Each of the gripper's two fingers hangs on a pair of parallel links. One, the lever, is driven; this is the other, and it also hides the lever from the outside.

Datum: the pivot on the gripper's body, x toward the finger's pivot, 55 mm away, y toward the lever. Both pivots are 4 mm steel pins. At the body the link turns between two flat walls 22 mm apart. At the other end it holds a finger 10 mm thick, which swings through 69° against it. The finger's heel runs from that pin back to the lever's, which lies at x = 37.4, y = 10.7 with the jaws closed. On the link's side its edge is 4.75 from the line between these two pins.

The lever is 16.8 thick and 9.5 to 10.2 high, but 21.8 thick as far as 7 mm past its own body pivot, which moves from x = -17.6 (closed) to 3.8 (open). It stays parallel, with its axis 10.7 mm away when the gripper is closed and 20.2 when fully open. Its near edge lies 4.75 from that axis at the finger's end and slopes out to 5.4 at its body pivot.

At the peak grip of 60 N, with the jaws closed, the finger pulls the link with 275 N. Play at the pins shows up at the fingertips. Dry room. 2,000 a year.

The link is a tension bar with two skirts, and I mill it from one bar of 6061 and anodise it.

It is 21.8 wide, 0.1 clear of each wall, which guides it sideways. Round the pins it is 9.5 high. With the jaws closed the lever comes nearest abreast of the link's body pivot, where its edge is 5.2 from its axis and so 10.7 - 5.2 = 5.5 away. The bar, 4.75 high on that side, clears it by 0.7 mm there.

Above the bar a channel 17.4 wide takes the lever with 0.3 a side. The skirts beside it are 2.2 thick and rise to y = 21. They start at x = 13.5, so the lever's thick end clears them by 2.7 with the jaws open. The lever's back then stands 20.2 + 4.75 - 21 = 4 mm above their rims, and its end, at x = 3.8 + 55 + 4.75 = 63.6, runs out past theirs at 46, so they hide only part of it. To cover both, the skirts must rise to y = 25 and reach x = 64.

The finger's end is a fork with a slot of 10.2. It starts at x = 34, because with the jaws closed the finger's heel dips into the bar from x = 38 on. Its two tines, 5.8 thick each, are the weakest section: 275 / (2 x 5.8 x 5.47) = 4.3 MPa, so stiffness and fit matter more than strength. The pin holes are reamed to 4.03 to keep play small. Each flank also has two small blind holes of 2 mm.

The part in OpenSCAD (millimetres):

```openscad
// Inner link.

$fn = 96;
eps = 0.01;

DRILL_POINT = 140;

LINK_LENGTH = 55;
LINK_R = 4.75;
LINK_HALF_T = 10.9;
PIN_D = 4;
PIN_PLAY = 0.03;
FINGER_HALF_T = 5;
LINK_SKIRT = 21;
LEVER_HALF_T = 8.4;
LINK_FORK = 21;
FORK_HALF = FINGER_HALF_T + 0.1;

// its skirts cover the lever
INNER_LINK = [
    [LINK_LENGTH, 0, LINK_R],
    [42, LINK_SKIRT - 4, 4],
    [18, LINK_SKIRT - 4, 4],
    [7, LINK_R + 6.5, -6.5],
    [0, 0, LINK_R]
];

function polar(radius, degrees, centre = [0, 0]) =
    [centre[0] + radius * cos(degrees), centre[1] + radius * sin(degrees)];

function full_turn(a) = a - 360 * floor(a / 360);

// Direction in which the taut line leaves circle a for circle b
function leaving(a, b) =
    atan2(b[1] - a[1], b[0] - a[0])
    - acos((a[2] - b[2]) / norm([b[0] - a[0], b[1] - a[1]]));

// Points of a line drawn taut, anticlockwise, round circles [u, v, radius]; a negative radius is a hollow.
function arcs_round(circles) = [
    let (n = len(circles))
    for (i = [0 : n - 1])
        let (
            c = circles[i],
            start = leaving(circles[(i + n - 1) % n], c),
            end = leaving(c, circles[(i + 1) % n]),
            sweep = c[2] > 0 ? full_turn(end - start) : -full_turn(start - end),
            steps = max(1, ceil(abs(sweep) * $fn / 360))
        )
        for (k = [0 : steps])
            polar(c[2], start + sweep * k / steps, [c[0], c[1]])
];

module box_round(u0, u1, v0, v1, r) {
    translate([u0 + r, v0 + r])
        offset(r = r)
            square([u1 - u0 - 2 * r, v1 - v0 - 2 * r]);
}

// An XZ outline cut down from a level along Y
module pocket(level, depth) {
    translate([0, level + eps, 0])
        rotate([90, 0, 0])
            linear_extrude(depth + eps)
                children();
}

module drill(d, depth) {
    rotate_extrude()
        polygon([
            [0, eps],
            [0, -depth - d / 2 / tan(DRILL_POINT / 2)],
            [d / 2, -depth],
            [d / 2, eps]
        ]);
}

difference() {
    translate([0, 0, -LINK_HALF_T])
        linear_extrude(2 * LINK_HALF_T)
            polygon(arcs_round(INNER_LINK));

    // SMALL HOLES
    for (side = [0, 1], y = [-1, 3])
        mirror([0, 0, side])
            translate([LINK_LENGTH / 2, y, LINK_HALF_T])
                drill(2, 3);

    // PIVOTS
    for (x = [0, LINK_LENGTH])
        translate([x, 0, 0])
            cylinder(d = PIN_D + PIN_PLAY, h = 2 * LINK_HALF_T + 1, center = true);

    // CHANNEL
    pocket(LINK_SKIRT, LINK_SKIRT - LINK_R)
        box_round(-2, LINK_LENGTH + 12, -LEVER_HALF_T - 0.3, LEVER_HALF_T + 0.3, 6.5);

    // FORK
    pocket(LINK_R, 2 * LINK_R + 1)
        box_round(LINK_LENGTH - LINK_FORK, LINK_LENGTH + 12, -FORK_HALF, FORK_HALF, 4.2);
}
```
